- Closes the rear end of a pole and carries the small circuit board where three cables meet.
- Datum: the tube's end face.
- Tube: 45 mm outside, 40 mm bore. Two 4.5 mm holes lie 7 mm in from the datum, one underneath and one on the left, seen from behind the pole.
- Board: 60 × 28 × 1.6 mm, with two 3.2 mm holes on its centreline, 52 mm apart. Solder pins stick out below, and wires rise 22 mm above its underside.
- Cables: 6 mm from outside; 5.5 and 4.5 mm onward into the tube, where both have 160 mm of spare length. Each has its own gland, M12 × 1.5 with 8 mm of thread; its body stands 22 mm out and is 17.3 mm wide over its corners.
- A tug on any cable must not reach the board.
- The board must come out for service with its cables connected.
- Outdoors, in rain. Quantity: 600 a year.

If the board must come out with its cables on, cap and board holder should be one piece. It slides in as a 39.7 mm plug, 90 mm long, behind a 5 mm flange. Two M4 threads meet the tube's holes. The plug's 0.3 mm of play would let rain creep in, so the flange and the two screws are set in a soft sealant that parts for service.

Between two walls lies a 68 mm open tray. Its floor is 11 mm below the axis, where the plug is still 33 mm wide, enough for the 28 mm board. That leaves about 31 mm up to the tube's wall for the wires. The board rests on a 12 mm ledge at each end, and the floor between is 2.5 mm lower for the pins.

The rear wall takes the outer cable's gland. The front wall, 8 mm thick, takes the other two, 20 mm apart so that their bodies clear each other. Every tug ends in a wall.

It is turned solid from 6061-T6 and the tray is then milled out, which keeps both walls true to the plug.

CAD program (CadQuery, mm):

```python
"""End cap. A tray for the circuit board between two walls: the outer cable's gland sits in the rear one, those of the two inner cables in the front one. z = 0 is the tube's end face, with z into the tube and x up."""

import cadquery as cq

PITCH = {2.5: 0.45, 3: 0.5, 4: 0.7, 5: 0.8, 6: 1.0, 8: 1.25}  # metric coarse
MAIN = (45, 41)
REAR_WALL = 2.5
END_CAP_T = 5
REAR_BORE = MAIN[0] - 2 * REAR_WALL
END_CAP_PLAY, END_SPIGOT, TRAY_L, BULKHEAD_T, TRAY_DROP, TRAY_LEDGE, TRAY_RELIEF = 0.3, 14, 68, 8, 11, 12, 2.5  # the junction's tray on the end cap
END_CAP_L, TRAY_MIDDLE = END_SPIGOT + TRAY_L + BULKHEAD_T, END_SPIGOT + TRAY_L / 2
BULKHEAD_GLANDS = [(2, s * 10) for s in (1, -1)]  # glands of the 5.5 and 4.5 mm cables
JUNCTION_HOLES = [(-26, 0), (26, 0)]


def tapped(plane, at, m, depth):
    """A blind thread, with its core hole three pitches deeper."""
    thread = cq.Workplane(plane, origin=at).circle(m / 2).extrude(depth)
    core = cq.Workplane(plane, origin=at).circle((m - PITCH[m]) / 2).extrude(depth + 3 * PITCH[m])
    return thread.union(core)


def end_cap_blank():
    spigot = (REAR_BORE - END_CAP_PLAY) / 2
    return (
        cq.Workplane("XZ")
        .polyline([
            (6, -END_CAP_T),
            (MAIN[0] / 2 - 1.5, -END_CAP_T),
            (MAIN[0] / 2, -END_CAP_T + 1.5),
            (MAIN[0] / 2, 0),
            (spigot, 0),
            (spigot, END_CAP_L - 1),
            (spigot - 1, END_CAP_L),
            (0, END_CAP_L),
            (0, END_SPIGOT),
            (6, END_SPIGOT),
        ])
        .close()
        .revolve(360, (0, 0), (0, 1))
    )


spigot, front = (REAR_BORE - END_CAP_PLAY) / 2, END_SPIGOT + TRAY_L

tray = cq.Workplane(origin=(-TRAY_DROP, 0, END_SPIGOT)).box(
    MAIN[0] + TRAY_DROP, 2 * MAIN[0], TRAY_L, centered=(False, True, False)
)
relief = cq.Workplane(origin=(-TRAY_DROP - TRAY_RELIEF, 0, END_SPIGOT + TRAY_LEDGE)).box(
    TRAY_DROP + TRAY_RELIEF, 2 * MAIN[0], TRAY_L - 2 * TRAY_LEDGE, centered=(False, True, False)
)  # for the headers' pins
junction_holes = (
    cq.Workplane("YZ", origin=(0, 0, TRAY_MIDDLE))
    .pushPoints([(v, u) for u, v in JUNCTION_HOLES])
    .circle(3 / 2)
    .extrude(-MAIN[0])
)
glands = (
    cq.Workplane("XY", origin=(0, 0, front))
    .pushPoints(BULKHEAD_GLANDS)
    .circle(12 / 2)
    .extrude(BULKHEAD_T)
)
screw = tapped("YZ", (-spigot, 0, END_SPIGOT / 2), 4, 9)

result = (
    end_cap_blank()
    .cut(tray)
    .cut(relief)
    .cut(junction_holes)
    .cut(glands)
    # screws underneath and on the left, seen from behind
    .cut(screw)
    .cut(screw.rotate((0, 0, 0), (0, 0, 1), 90))
)
```
